Four such jaws hang on a holder and grip a tool's pull stud inside a spindle, in coolant mist at up to 24,000 rpm. From the flat back of the holder's head, toward the tool: the head is 16 mm across at its rim and 14.8 up to 8.8 mm, and its 12.15 nose ends at 13.8; a 10 mm neck runs 7.7 back. Clamped, the stud's 45 degree shoulder has its 11 mm rim at 23, and a 7 mm neck to a 16.5 collar at 36. Round the jaws lies a 22.5 bore, then a 20 bore from 29.8 to 32.8, opening at 45 degrees to 26. When the holder advances 5 mm, the jaws must rock outward and free the stud. A garter spring, coil 1.4, squeezes them 2.7 behind the datum, and 1.5 mm pins stand between them at 4.7. Each jaw takes 1 kN, 2 in proof; 8,000 are needed yearly.

Four jaws must share one pull, so I turn them as one sleeve of 42CrMo4, saw it apart soft, harden the quarters and grind them together as they stand when closed. Titanium nitride guards them against wear.

A hook 7.2 mm long fills the neck with 0.5 mm of play and bears on 13 mm² of the head, at 77 MPa. The 45 degree lip has 7.5 mm² on the stud: 133 MPa. Its root, with a wall of about 2.3 mm, is the weak spot and gets a 0.5 mm radius.

Outside, a heel rim of 22.45 mm runs in the larger bore and keeps the hook in; a land of 19.95 fills the smaller one. Between them the shank tapers at 8 degrees, so that the opened jaw still lies inside the 20 mm bore. The slits widen from 0.8 mm near the tip to about 2.2 at the pins, so that the heels can draw inward, and 4.8 mm slots give them more room. The small hole in the back can hang the jaw for coating.

The part in CadQuery (millimetres):

```python
"""Jaw: a quarter of the closed sleeve, about the Z axis.

z runs toward the tool, from the heel. The flat back of the holder's head, from which the brief measures, lies at z = 7.2 (HOOK_L).
"""

from math import radians, tan
import cadquery as cq

JAWS = 4
ROOT_R = 0.5  # loaded inside corners
EDGE_R = 0.4
LEAD_IN = 0.3
STUD_HEAD_D = 11
STUD_ANGLE = 45
GUIDE_BORE, CLAMP_BORE, BORE_PLAY = 22.5, 20, 0.05
JAW_L = 40.5
HEEL_D, HEEL_L, HEEL_SLOPE_L = GUIDE_BORE - BORE_PLAY, 1.6, 1  # under load this rim lies flat in the guide bore, which keeps the hook in
HEEL_SLOT, HEEL_SLOT_L, HEEL_SLOT_R = 4.8, 6.2, 1  # lets the heels draw together
GROOVE_Z, GROOVE_D, GROOVE_R = 4.5, 18.4, 1.5
HOLE_D, HOLE_Z, HOLE_MOUTH_D = 1.5, 15, 1.7  # takes no piece; the jaw can hang by it for coating
BODY_D, BODY_TAPER = 20.5, 2
KNEE_Z, KNEE_R, TAPER = 18.5, 30, 8
RAMP, RAMP_ROOT_R, RAMP_CREST_R = 50, 1, 0.6
LAND_D, LAND_Z, TIP_R = CLAMP_BORE - BORE_PLAY, 38, 0.5
LIP_D, MOUTH_Z, MOUTH = 8, 37, 53  # the lips leave 8 clear when closed, 11.6 to 11.9 when released in the spindle, and 14 when free
GRIP_Z = 30.2
STUD_ROOM_D, BORE_TAPER = 11.6, 2.5  # room and lip both widen toward the heel
RECESS_Z, ROOM_Z = 17, 19  # the recess for the holder's head narrows to the room for the stud's
HOOK_D, HOOK_BACK_D, HOOK_L = 10.6, 12.2, 7.2  # it reaches 2.7 behind the head and bears on a flat 1.6 wide
SLIT, SLIT_TAPER = 0.8, 1.5
BEVEL, BEVEL_Z = 15, 37.8
RIM_D = 16
RECESS_D = RIM_D + BORE_PLAY  # in the jaws


def slope(angle):
    return tan(radians(angle))


def around(k):
    """Turns the XZ plane into the middle of jaw k."""
    return cq.Location((0, 0, 0), (0, 0, 1), (k + 0.5) * 360 / JAWS)


def body_radius(z):
    """Of the jaw's back, between heel and knee."""
    return BODY_D / 2 - (z - HEEL_L - HEEL_SLOPE_L) * slope(BODY_TAPER)


def flank(z):
    """Half the width of a slit."""
    return SLIT / 2 + (BEVEL_Z - z) * slope(SLIT_TAPER)


def hole_place(k):
    """On the back of quarter k of the sleeve, looking outward."""
    return around(k) * cq.Location((body_radius(HOLE_Z), 0, HOLE_Z), (0, 1, 0), 90)


def half_section(corners):
    """A closed outline through named corners (radius, z); a third number rounds that corner."""
    points = [cq.Vector(corner[0], corner[1], 0) for corner in corners.values()]
    section = cq.Sketch().face(cq.Wire.makePolygon(points, close=True))
    for r, z, size in (corner for corner in corners.values() if len(corner) == 3):
        section = section.reset().vertices(cq.selectors.NearestToPointSelector((r, z, 0))).fillet(size)
    return section.reset()


def jaw_corners():
    """Outside from the heel to the tip, and back along the inside."""
    knee, land, head = body_radius(KNEE_Z), LAND_D / 2, STUD_HEAD_D / 2
    lip, room, recess, hook = LIP_D / 2, STUD_ROOM_D / 2, RECESS_D / 2, HOOK_D / 2
    root_z = (knee + KNEE_Z * slope(TAPER) - land + LAND_Z * slope(RAMP)) / (slope(TAPER) + slope(RAMP))
    shoulder = lambda z: head - (z - GRIP_Z) * slope(STUD_ANGLE)  # the stud's own cone
    lip_z = GRIP_Z + (shoulder(GRIP_Z) - lip - (MOUTH_Z - GRIP_Z) * slope(BORE_TAPER)) / (slope(STUD_ANGLE) - slope(BORE_TAPER))
    lip_root_z = GRIP_Z - (room - head) / slope(STUD_ANGLE)
    return {
        "heel": (HEEL_D / 2, 0, EDGE_R),
        "heel rim": (HEEL_D / 2, HEEL_L, EDGE_R),
        "heel foot": (BODY_D / 2, HEEL_L + HEEL_SLOPE_L, ROOT_R),
        "knee": (knee, KNEE_Z, KNEE_R),
        "ramp root": (knee - (root_z - KNEE_Z) * slope(TAPER), root_z, RAMP_ROOT_R),
        "land": (land, LAND_Z, RAMP_CREST_R),
        "tip": (land, JAW_L, TIP_R),
        "mouth": (lip + (JAW_L - MOUTH_Z) * slope(MOUTH), JAW_L),
        "lip front": (lip, MOUTH_Z, TIP_R),
        "lip": (shoulder(lip_z), lip_z, EDGE_R),
        "lip root": (room, lip_root_z, ROOT_R),
        "room": (room + (lip_root_z - ROOM_Z) * slope(BORE_TAPER), ROOM_Z),
        "recess": (recess, RECESS_Z, ROOT_R),
        "hook root": (recess, HOOK_L, ROOT_R),
        "hook": (hook, HOOK_L, EDGE_R),
        "hook back": (HOOK_BACK_D / 2, 0, LEAD_IN),
    }


jaw = (
    cq.Workplane("XZ")
    .placeSketch(half_section(jaw_corners()))
    .revolve(360 / JAWS, (0, 0, 0), (0, 1, 0))
)

groove = cq.Solid.makeTorus(GROOVE_D / 2 + GROOVE_R, GROOVE_R, cq.Vector(0, 0, GROOVE_Z), cq.Vector(0, 0, 1))
jaw = jaw.cut(cq.Workplane(obj=groove).rotate((0, 0, 0), (0, 0, 1), 180))

# Each flank loses half a slit with the bevel at the tip, and half a heel slot
heel_slot = cq.Sketch().rect(HEEL_SLOT, 2 * HEEL_SLOT_L).vertices().fillet(HEEL_SLOT_R).reset()
for plane in ("XZ", "YZ"):
    slit = (
        cq.Workplane(plane)
        .polyline([
            (0, 0),
            (flank(0), 0),
            (flank(BEVEL_Z), BEVEL_Z),
            (flank(BEVEL_Z) + (JAW_L - BEVEL_Z) * slope(BEVEL), JAW_L),
            (0, JAW_L),
        ])
        .close()
        .extrude(HEEL_D, both=True)
    )
    jaw = jaw.cut(slit).cut(cq.Workplane(plane).placeSketch(heel_slot).extrude(HEEL_D, both=True))

hole = (
    cq.Workplane("XZ")
    .polyline([
        (0, -BODY_D / 2),
        (HOLE_D / 2, -BODY_D / 2),
        (HOLE_D / 2, -(HOLE_MOUTH_D - HOLE_D) / 2),
        (HOLE_MOUTH_D / 2, 0),
        (HOLE_MOUTH_D / 2, BODY_D / 2),
        (0, BODY_D / 2),
    ])
    .close()
    .revolve(360, (0, 0, 0), (0, 1, 0))
)
jaw = jaw.cut(cq.Workplane(obj=hole.val().moved(hole_place(0))))

result = jaw
```
